- Passes 0.55 A at 14.4 V from a robot vacuum's body to the fan in its removable bin.
- Datum: the fixing screw's axis and the top of the platform it lies on; + is toward the robot's front.
- Platform on the bin's roof: from -6 to +19, 9 mm wide. The screw is a 2.2 mm tapping screw with a 4.2 mm head.
- A sprung leaf, 6 mm wide, presses down at +10.5; its tip ends near +5.5. As the bin is drawn out rearward, the leaf wipes off over the front end.
- The fan's lead is soldered on under the roof, whose underside is 2.7 mm below the datum. A slot 1 x 6.3 mm through the roof is centred at -7.3.
- The contact must not turn when its screw is tightened.
- Fine dust; wiped at every emptying.
- 100,000 a year.

The leaf needs a flat, hard-wearing track, and the lead needs a tag on the other side of the roof. One bent strip gives both without a joint. It is stamped from 0.3 mm phosphor bronze, 6 mm wide, and nickel plated against tarnish.

The flat runs 16 mm ahead of the screw. The leaf rests 5.5 mm from that end, which allows for the bin's play, and its tip stays clear of the screw head.

Behind the screw the strip bends down through 90 degrees with an inside radius of 1 mm, and passes through the slot. The tail ends 7.8 mm below the platform, so 5.1 mm stands free under the roof for soldering. In a slot only 0.3 mm wider than itself, the tail also keeps the strip from turning with its screw. A single 2.5 mm hole is therefore enough.

CAD program (CadQuery, mm):

```python
"""Contact pad. The origin is the brief's datum, but x runs toward the robot's rear, so the brief's + is -x here."""

import cadquery as cq

SMALL_CLEAR = 2.5
STRIP = 0.3  # thickness of the contacts

CONTACT_W, CONTACT_BEND = 6, 1
PAD = dict(start=-16, legs=[22.3, 6.8], holes=[(0, SMALL_CLEAR)])

flat, tail = PAD["legs"]
outer = CONTACT_BEND + STRIP

contact = (
    cq.Workplane("XZ")
    .moveTo(PAD["start"], 0)
    .hLine(flat)
    .tangentArcPoint((CONTACT_BEND, -CONTACT_BEND))
    .vLine(-tail)
    .hLine(STRIP)
    .vLine(tail)
    .tangentArcPoint((-outer, outer))
    .hLine(-flat)
    .close()
    .extrude(CONTACT_W / 2, both=True)
)

for x, d in PAD["holes"]:
    contact = contact.cut(cq.Workplane("XY", origin=(x, 0, -1)).circle(d / 2).extrude(2))

result = contact
```
